Design the lid of a jaw housing for a clean-room aiming head. It ties two walls together and steadies the top of a tilt rod, and technicians must work the clamp screws below it without taking it off. From its centre (x forward), the walls are 12.7 mm thick at y = ±82.55, with M5 threads at x = 0 and ±146; the housing is 342.9 x 177.8 mm. Six M8 clamp screws with 13 mm heads stand at x = 0 and ±128.6, y = ±58. The rod is 15.96 mm across at (-155.6, 0) and ends flush with the lid's top; it has a flat on its rear side, centred 6.35 mm below its end, to stop it turning. A nut on the rod meets the lid's underside at the end of its travel. We build 60 heads a year.

The lid closes the box and so keeps the walls square; I mill it from 12.7 mm 6061-T6 plate to the housing's outline and anodise it.

Six access holes of 13.5 mm clear the 13 mm heads, so with the jaw level a clamp screw can be drawn out whole as well as turned. The rod's hole is 16 mm, a running fit that steadies the rod sideways. An M5 thread from the rear end, at mid-thickness, meets the rod's flat after about 7 mm of metal, so the set screw has ample thread and is reached from outside.

The wall screws sit in 10 mm counterbores 5.5 mm deep, which puts their heads below the surface and leaves 7.2 mm under them. The short ends are rounded, 10 mm radius above and 2 mm below, with stock cutters.

The part in build123d (millimetres):

```python
"""Top plate."""

from build123d import *

PLATE = 12.7  # thickness of this plate and of the walls
M5, M6, M8, M10, M16 = 5, 6, 8, 10, 16
CLEAR = {M5: 5.5, M6: 6.6, M8: 9, M10: 10.5}
CBORE = {M5: 10, M6: 11, M8: 14}
HOUSE_L = 342.9
HOUSE_W = 177.8
WALL_Y, WALL_XS = (HOUSE_W - PLATE) / 2, (-146, 0, 146)
TOP_R, TOP_UNDER_R, ACCESS_D, TOP_SEAT = 10, 2, 13.5, 5.5  # a key reaches the clamp screws through the top
PIVOT_X = 155.6
ROD_X = -PIVOT_X
CLAMP_X, CLAMP_Y = 128.6, 58
ON_FLOOR = (Align.CENTER, Align.CENTER, Align.MIN)


def both(x, y):
    """A pair of places either side of the middle plane."""
    return [(x, -y), (x, y)]


def on(z, places):
    return [(x, y, z) for x, y in places]


def facing(origin, outward):
    return Plane(origin, z_dir=outward).location


CLAMP_HOLES = [(x, y) for y in (-CLAMP_Y, CLAMP_Y) for x in (-CLAMP_X, 0, CLAMP_X)]
WALL_SCREWS = [p for x in WALL_XS for p in both(x, WALL_Y)]

with BuildPart() as top:
    Box(HOUSE_L, HOUSE_W, PLATE, align=ON_FLOOR)
    fillet(top.edges().filter_by(Axis.Y).group_by(Axis.Z)[-1], TOP_R)
    fillet(top.edges().filter_by(Axis.Y).group_by(Axis.Z)[0], TOP_UNDER_R)
    with Locations(*on(PLATE, WALL_SCREWS)):
        CounterBoreHole(CLEAR[M5] / 2, CBORE[M5] / 2, TOP_SEAT)
    with Locations(*CLAMP_HOLES):
        Hole(ACCESS_D / 2)
    with Locations((ROD_X, 0)):
        Hole(M16 / 2)
    with Locations(facing((-HOUSE_L / 2, 0, PLATE / 2), (-1, 0, 0))):
        Hole(M5 / 2, HOUSE_L / 2 + ROD_X)

result = top.part
```
